A frameless motor's rotor ring has to be carried on a much thinner shaft. The ring weighs 0.68 kg, has a 72 mm bore and is 54 mm long; it starts level with the shaft's shoulder, which is the datum. The shaft's seat is 22.04 mm in diameter for 55 mm from there, with a 6 x 6 x 20 mm key centred at 28 mm, standing 2.5 mm proud. An encoder ring begins at 58.5 mm, and the stator's bore is 87 mm. The motor turns at up to 3,000 rpm, gives 15 N m at peak, and warms in use. Twenty are wanted a year.

This is a spacer 25 mm thick all round that turns with the rotor, so it should be light. I turn it from aluminium 6061-T6.

The 22 bore is a press fit on the shaft, but aluminium grows more than steel as the motor warms and the fit eases. The key therefore carries the torque. At peak its side sees 15 N m / 11 mm = 1.36 kN on 2.5 x 14 mm, or 39 MPa, which the alloy takes. The keyway is 6 wide and 2.8 deep, broached right through.

The outside is 71.95, which leaves a thin gap for adhesive under the ring. At the far end a collar of 78 diameter and 3 long stops the ring exactly 54 from the shoulder, and still passes through the stator. The sleeve ends at 57, clear of the encoder. Bore and outside are cut in one chucking, so the rotor runs true.

CAD program (CadQuery, mm):

```python
"""Rotor sleeve. z runs along the shaft, and the shaft's shoulder lies at z = 38."""

import cadquery as cq

STATOR_L = 50
STATOR_Y = 40
ROTOR_BORE = 72
SLEEVE_BORE = 22
SLEEVE_Y = (STATOR_Y - 2, STATOR_Y + STATOR_L + 5)
SLEEVE_KEY = (6, 20)
SLEEVE_KEYWAY_DEPTH = 2.8

sleeve = (
    cq.Workplane("XY", origin=(0, 0, SLEEVE_Y[0]))
    .circle((ROTOR_BORE - 0.05) / 2)
    .extrude(SLEEVE_Y[1] - 3 - SLEEVE_Y[0])
    .faces(">Z")
    .workplane()
    .circle(78 / 2)
    .extrude(3)
    .faces(">Z")
    .workplane()
    .hole(SLEEVE_BORE)
)
sleeve = sleeve.faces(">Z").edges().chamfer(0.5)
sleeve = sleeve.faces("<Z").edges(cq.selectors.RadiusNthSelector(0)).chamfer(0.5)
sleeve = sleeve.faces("<Z").edges(cq.selectors.RadiusNthSelector(-1)).chamfer(1)

# DIN 6885: the fit eases as the motor warms
keyway = cq.Workplane("XY", origin=(0, 0, SLEEVE_Y[0])).box(
    SLEEVE_BORE / 2 + SLEEVE_KEYWAY_DEPTH,
    SLEEVE_KEY[0],
    SLEEVE_Y[1] - SLEEVE_Y[0],
    centered=(False, True, False),
)

result = sleeve.cut(keyway)
```
